- Job: the bending element of a shaft coupling. Six lie in a stack and share 320 Nm, or 560 Nm for a moment, in either direction.
- Datum: the shaft axis. Six sleeves, 7.72 mm outside, stand on a 37 mm radius every 60°. Alternate ones belong to the driving and the driven side.
- Round each sleeve the stack is clamped between flats of 10.5 mm diameter, with 17 kN.
- The two sides tilt 1° to each other once a turn at up to 3,000 rpm, for years, or stand 0.5 mm apart along the axis.
- Damp indoor air, no lubricant.
- Room: 100 mm across; 2 mm for the whole stack.
- Quantity: 24,000 a year.

Two failures bracket the thickness. At rated torque each pushed side of one disc carries up to 277 N. A clamped strip 13 mm wide and 26.5 mm long buckles at about 310 N if it is 0.3 mm thick, but at about 180 N if it is 0.25. Bending stress grows with thickness, so I stop at 0.3. At the 560 Nm peak the pushed sides bow, and the pulled ones carry the load. At 1° I estimate a swing of ±420 MPa, still to be tested for fatigue.

That needs spring steel, and damp air makes it stainless: 301 strip, hard-rolled to 1,500 MPa.

The outline is a hexagon with 6 mm corner radii and a 50 mm round opening. The holes are 7.8 mm, which slips over the sleeves with 0.08 mm of play; the clamps' friction holds the disc at rated torque, which needs a coefficient of 0.085 on the stack's two outer faces. The 560 Nm peak needs 0.15, about all that dry steel surely gives, so there the discs may slip through that play until the sleeves stop them. A 2.1 mm web remains outside each hole, seven thicknesses, which pierces cleanly. One stroke of a compound die makes outline and holes together, so they match through the stack. Polishing removes the burrs.

The model, in FreeCAD:

```python
"""Disc."""

import math

import FreeCAD as App
import Part
from FreeCAD import Vector

BOLTS, BOLT_CIRCLE = 6, 74
DISC_T = 0.3
DISC_CORNER_R = 6
DISC_OPENING, DISC_HOLE = 50, 7.8  # pierced to size; the clamps grip the discs by friction


def polar(radius, angle):
    return Vector(radius * math.cos(angle), radius * math.sin(angle), 0)


step = 2 * math.pi / BOLTS
centres = [polar(BOLT_CIRCLE / 2, i * step) for i in range(BOLTS)]

# Hexagon with a round corner about each bolt
edges = []
for i, centre in enumerate(centres):
    start = centre + polar(DISC_CORNER_R, (i - 0.5) * step)
    middle = centre + polar(DISC_CORNER_R, i * step)
    end = centre + polar(DISC_CORNER_R, (i + 0.5) * step)
    next_start = centres[(i + 1) % BOLTS] + polar(DISC_CORNER_R, (i + 0.5) * step)
    edges.append(Part.Arc(start, middle, end).toShape())
    edges.append(Part.LineSegment(end, next_start).toShape())

disc = Part.Face(Part.Wire(edges)).extrude(Vector(0, 0, DISC_T))

disc = disc.cut(Part.makeCylinder(DISC_OPENING / 2, DISC_T))
for centre in centres:
    disc = disc.cut(Part.makeCylinder(DISC_HOLE / 2, DISC_T, centre))

result = disc
Part.show(result)
```
